The nose of a robotic mower rides on a ball-shaped castor. Design the part that joins the ball to its swivel stem. Datum: the swivel axis, where it meets the underside of the thrust washer that rests on this part.

- Ball: 86 mm in diameter and 76 mm wide over its bush flanges. It grows up to 1.7 mm wider when wet and must still turn.
- Ball axis: 53 mm below the datum and 20 mm behind the swivel axis. An axle pin of 7.94 mm, headed at one end and clipped at the other, will be made to length.
- Stem: it comes up from below, with a hexagon head 13 mm across flats and 4 mm high, and a knurl of 8.26 mm that must bite.
- Load: 39 N standing; 120 N when the whole mower lands on its nose.
- Wet grass, soil, stones.
- 20,000 are needed yearly.

A U-shaped fork in 3 mm S355 does this with one strip and two bends, so it suits a progressive die. Paint protects the cut edges.

The arms stand 78.2 mm apart inside. That leaves the dry ball 2.2 mm of end play, and 0.5 mm when it has swollen by 1.7 mm. The bends have a 3 mm inside radius, equal to the sheet.

The crown is 42 mm wide. With 120 N on the ball, each arm brings 60 N, and the section through the stem hole bends to about 48 MPa, far below yield. The crown's underside stays 7 mm above the ball, and the stem's head fits in front of the ball's highest point.

The arms sweep back and narrow to about 25 mm at the axle. Their 8.1 mm holes are reamed in line after bending, because bending would shift them. The stem hole is 8.2 mm, so the knurl bites with 0.06 mm of interference.

The part in CadQuery (millimetres):

```python
"""Castor fork. The origin lies on the ground under the swivel axis, 96 mm below the brief's datum; z points up and y to the rear."""

import cadquery as cq

TRAIL = 20
BALL_R = 43
BALL_HALF = 37
FORK_T, FORK_TOP, FORK_IN = 3, 96, BALL_HALF + 2.1  # the ball has end play for its swelling in the wet
FORK_STEM_HOLE, FORK_AXLE_HOLE = 8.2, 8.1


def fork_side():
    """Side view of an arm, about the stem."""
    return (
        cq.Workplane("YZ")
        .polyline([
            (-16, FORK_TOP + 1),
            (-16, FORK_TOP - 9),
            (TRAIL - 9.5, BALL_R - 10),
            (TRAIL + 11.5, BALL_R - 10),
            (26, FORK_TOP - 9),
            (26, FORK_TOP + 1),
        ])
        .close()
        .extrude(2 * out, both=True)
        .edges("|X and <Z").edges("<Y").fillet(8)
        .edges("|X and <Z").edges(">Y").fillet(10)
    )


out, under = FORK_IN + FORK_T, FORK_TOP - FORK_T
inside = (
    cq.Workplane("XY")
    .box(2 * FORK_IN, 80, under, centered=(True, True, False))
    .edges("|Y and >Z").fillet(FORK_T)
)
axle = (
    cq.Workplane("YZ")
    .center(TRAIL, BALL_R)
    .circle(FORK_AXLE_HOLE / 2)
    .extrude(2 * out, both=True)
)
fork = (
    cq.Workplane("XY")
    .box(2 * out, 80, FORK_TOP, centered=(True, True, False))
    .edges("|Y and >Z").fillet(2 * FORK_T)
    .cut(inside)
    .intersect(fork_side())
    .faces(">Z").workplane(origin=(0, 0, FORK_TOP))
    .hole(FORK_STEM_HOLE)
    .cut(axle)
)

result = fork
```
